When a child pushes a robot's head up or down, a ramp clutch yields and then centres itself. You have its fixed half.

The other half is a PA6 sector, free on the shaft; its face is z = 0. It has four ramps on a ring of radii 7.5 to 10.5 mm. Valleys lie at z = -0.5, and the flanks run towards -3.8, one over 30° and the other over 60°. Their tips are cut off at -3.5. Counted anticlockwise as seen from +z, a valley lies at 0°, a tip at 30° and the next valley at 90°. A spring presses the halves together with 40 N.

The shaft is 10 mm across with a flat 4.1 mm from its centre, between z = -17.2 and -3. With the halves at rest, the flat faces 170° on the same count. A retaining clip, 16 mm across, backs your piece at z = -13. The neck cover's ceiling, 16 mm from the shaft's axis, limits the radius to 15 mm. Slip starts at 0.38 N m one way and 0.21 the other. The fit on the shaft must have no shake. 30,000 a year, never greased again.

Acetal slides well on PA6 without fresh grease, and moulding gives the ramps for nothing. I copy the sector's flanks, which come to 35° and 19° at the mean radius of 9 mm. My crests stop at z = -0.8 and my valleys lie at -3.8, which leaves 0.3 mm at both, so no tip touches bottom and the flanks alone carry the 40 N.

Behind the crown, from z = -4.2, a 2.4 mm disc leads into a hub of 14.5 mm that reaches back to the clip. This length is for the key: the bore is D-shaped, 0.08 mm tight on the round and 0.04 mm on the flat, which removes shake. Over some 8 mm of flat, 0.38 N m gives a peak pressure of about 18 MPa, which acetal bears.

The ramp end of the bore flares, to start the tight fit on the shaft. At 10.5 mm radius the piece is 4.5 mm inside its room; a larger ring would only raise the slipping torque.

The model, in FreeCAD:

```python
"""Clutch cam. Keyed on the shaft's flat, with the mating ramps."""

import FreeCAD as App
import Part
from FreeCAD import Vector
from math import radians, sqrt, tan

WALL = 2.4
DRAFT = 1.0
LEAN = 10
SHAFT_D = 10
SHAFT_FLAT = 4.1
RAMPS, RAMP_STEPS, RAMP_RING, RAMP_TOP, RAMP_RISE, CAM_BACK = 4, (0, 1, 0.5), (7.5, 10.5), -0.5, 3.3, -13  # RAMP_STEPS: shares of the rise along one ramp
SPRING_D = 15
CAM_FLOOR = RAMP_TOP - RAMP_RISE - 0.4


def boss(d, tip, root, draft=DRAFT):
    """A drafted stud, d across at the tip, which is its lower end."""
    return Part.makeCone(d / 2, d / 2 + (root - tip) * tan(radians(draft)), root - tip, Vector(0, 0, tip))


def radial(r, z, angle):
    """A rectangle that spans r and z in a plane through the axis."""
    corners = [Vector(r[0], 0, z[0]), Vector(r[1], 0, z[0]), Vector(r[1], 0, z[1]), Vector(r[0], 0, z[1])]
    wire = Part.makePolygon(corners + corners[:1])
    wire.rotate(Vector(0, 0, 0), Vector(0, 0, 1), angle)
    return wire


def flatted(d, flat):
    """A round with a flat on its +x side."""
    y = sqrt((d / 2) ** 2 - flat ** 2)
    top, bottom = Vector(flat, y, 0), Vector(flat, -y, 0)
    arc = Part.Arc(top, Vector(-d / 2, 0, 0), bottom).toShape()
    return Part.Face(Part.Wire([arc, Part.LineSegment(bottom, top).toShape()]))


def ramps():
    """What lies on the sector's side of the clutch's ramps."""
    span, shares = (RAMP_RING[0] - 2, RAMP_RING[1] + 2), RAMP_STEPS * RAMPS
    sections = [radial(span, (RAMP_TOP - RAMP_RISE * share, 1), 360 * k / len(shares)) for k, share in enumerate(shares + shares[:1])]
    return [Part.makeLoft(list(pair), True, True) for pair in zip(sections, sections[1:])]


def crown(tip, root):
    """The drafted ring from which ramps are cut."""
    inside, outside = RAMP_RING
    base = Vector(0, 0, root)
    outer = Part.makeCone(outside, outside - 0.1, tip - root, base)
    return outer.cut(Part.makeCone(inside, inside + 0.1, tip - root, base))


cam = crown(RAMP_TOP - 0.3, CAM_FLOOR).cut(ramps())
flange = Part.makeCylinder(RAMP_RING[1], WALL, Vector(0, 0, CAM_FLOOR - WALL))
cam = cam.multiFuse([flange, boss(SPRING_D - 0.5, CAM_BACK, CAM_FLOOR - WALL)]).removeSplitter()

bore = flatted(SHAFT_D - 0.08, SHAFT_FLAT - 0.04).extrude(Vector(0, 0, CAM_FLOOR - CAM_BACK))
bore.Placement = App.Placement(Vector(0, 0, CAM_BACK), App.Rotation(Vector(0, 0, 1), 180 - LEAN))
cam = cam.cut(bore)
cam = cam.cut(boss(SHAFT_D, CAM_FLOOR - 0.9, CAM_FLOOR, 25))

result = cam.removeSplitter()
Part.show(result)
```
